The motor that tilts a robot's water cannon hangs in the open, under spray and falling water. It needs a closed housing that a mechanic can take off from below.

- Datum: the face from which the motor's adapter stands down. The housing's rim lies level with this face but outside it, as the face is only 48 mm square.
- Adapter: 64.9 mm diameter down to 7 mm, then 63.9 mm down to 14 mm. At 11 mm it has an O-ring of 1.5 mm cord in a groove with a floor of 61.7 mm.
- The adapter has two M3 threads in its side, 3.5 mm down, at 67.5° and 112.5° from straight aft, turning toward the robot's left.
- Motor: 42 mm diameter, from 14 to 126 mm.
- The motor's lead leaves straight aft, 58 mm down, through a sealing grommet made for a 12 mm hole in a 4 mm wall.
- A sheet wall stands 48 mm from the axis.
- Sealing to IP65; 100 a year.

At 100 a year a round, closed housing is best turned and bored from bar. Aluminium 6061 keeps it light on a moving mount, carries the motor's heat outward and can be anodised.

The body is 72 mm outside and 64 mm inside, a 4 mm wall that leaves 12 mm to the sheet wall. On the adapter the 64 mm bore squeezes the O-ring's 1.5 mm cord to (64 − 61.7)/2 = 1.15 mm, which is 23%.

The two screw holes would cut that ring as it slides past. The mouth is therefore opened to 65 mm over the first 7 mm, with a short cone after it. The screws sit above the ring, in the wet part, and the motor stays behind the seal.

At 116 mm the outside steps down to 54 mm, with a 48 mm bore that clears the motor's end by at least 3 mm all round. The closed end is 5 mm thick. The can is 172 mm long in all. A 12 mm cross hole takes the lead's grommet. The grommet sets the body's outside: a 70 mm body would have a wall of 3 mm, 1 mm thinner than the grommet is made for, and the grommet would sit loose and could not be relied on for IP65. On the round body the grommet's seal must still be tested.

The part in CadQuery (millimetres):

```python
"""Tilt can, drawn upside down: the datum face is at z = 60, z runs on toward the closed end, x points aft and y to the robot's left."""

import cadquery as cq

CLEAR = {3: 3.4, 4: 4.5, 5: 5.5, 6: 6.6, 8: 9, 10: 11, 12: 13, 16: 18}  # clearance holes
WORM_ENDS = (-46, 60)
ADAPTER_D = 64
LEAD_Z = 118
CAN_D = 72  # leaves the 4 mm wall that the lead's grommet is made for
CAN_END_D = 54
CAN_SCREW_Z = 63.5
CAN_SCREWS = (67.5, 112.5)
TILT_CAN = (176, 232)
CAN_GROMMET = 12
CAN_MOUTH, CAN_MOUTH_Z = 65, 67  # wider, so that the screws' holes pass the O-ring without nicking it


def radial(d, angle, z, depth):
    """A cutter for a hole that goes in from the can's outside, square to Z."""
    return (
        cq.Workplane("YZ", origin=(CAN_D / 2, 0, z))
        .circle(d / 2)
        .extrude(-depth)
        .rotate((0, 0, 0), (0, 0, 1), angle)
    )


def motor_can(step, end):
    low = WORM_ENDS[1]
    edge = 1
    outer, outer_end = CAN_D / 2, CAN_END_D / 2
    mouth, bore, bore_end = CAN_MOUTH / 2, ADAPTER_D / 2, 48 / 2
    can = (
        cq.Workplane("XZ")
        .polyline([
            # outside, from the datum face to the closed end
            (outer - edge, low), (outer, low + edge),
            (outer, step - edge), (outer - edge, step),
            (outer_end, step),
            (outer_end, end - edge), (outer_end - edge, end),
            (0, end),
            # inside, back to the mouth
            (0, end - 5),
            (bore_end, end - 5),
            (bore_end, step - 4 + edge), (bore_end + edge, step - 4),
            (bore, step - 4),
            (bore, CAN_MOUTH_Z + 1.5),
            (mouth, CAN_MOUTH_Z),
            (mouth, low + edge), (mouth + edge, low),
        ])
        .close()
        .revolve(360, (0, 0), (0, 1))
    )
    for a in CAN_SCREWS:
        can = can.cut(radial(CLEAR[3], a, CAN_SCREW_Z, 5))
    return can.cut(radial(CAN_GROMMET, 0, LEAD_Z, 5))  # for the motor's lead


result = motor_can(*TILT_CAN)
```
